A mobile treatment unit of 120 kg stands on a welded steel base. This part closes the base at the rear, between its floor and the deck that carries the castors.

Datum: floor level, on the cart's centre line; x runs rearward.
- Floor plate below, 25 mm thick: top face at z 77, rear edge at x 100
- Deck above, 15 mm thick: underside at z 175, starting at x 58
- Side plates, 15 mm thick: inner faces at y ±122
- The lifting column's foot ends at x 44; its moving tube, when lowered, comes down to z 112 and ends at x 52
- A castor at x 210 can push up with 1,800 N in a shock
- Sideways pushes on the unit try to lean the side plates over
- Indoor use, wiped with mild detergent
- 150 a year

The neighbours set two sizes: 244 mm between the side plates and 98 mm from floor to deck. What remains is how to fill that gap stiffly and cheaply.

A solid plate works as a shear panel. It keeps the side plates square to floor and deck when the unit is pushed sideways, which two loose struts would not do. I make it 15 mm thick, like the side plates and the deck, so the welds there join equal sections. The floor plate is 25 mm thick and draws off more heat, so that weld is aimed more at the floor. Strength doesn't set the thickness: even if the deck levers about its front edge, the wall carries 1,800 × 152/34.5 = 7.9 kN, or about 2 MPa on 244 × 15 mm.

It is laser-cut from S235, which welds without preparation, and powder coated with the finished frame. There are no holes or bends, so four straight cuts make it. With its rear face at x 100, flush with the floor's edge, 41 mm stay free behind the column's foot, and 33 mm behind its moving tube.

The part in build123d (millimetres):

```python
"""Rear wall, drawn flat: x runs across the cart from its centre line, y up from the floor plate's top face, z rearward from the wall's front face (x 85 on the cart)."""

from build123d import *

FLOOR_Y = 137
FLOOR_Z = 52
FLOOR_T = 25
FRAME_T = 15
DECK_Z = 175
FLOOR_TOP = FLOOR_Z + FLOOR_T


def block(x0, x1, y0, y1, z0, z1, mode=Mode.ADD):
    with Locations(((x0 + x1) / 2, (y0 + y1) / 2, (z0 + z1) / 2)):
        Box(abs(x1 - x0), abs(y1 - y0), abs(z1 - z0), mode=mode)


with BuildPart() as wall:
    block(FRAME_T - FLOOR_Y, FLOOR_Y - FRAME_T, 0, DECK_Z - FLOOR_TOP, 0, FRAME_T)

result = wall.part
```
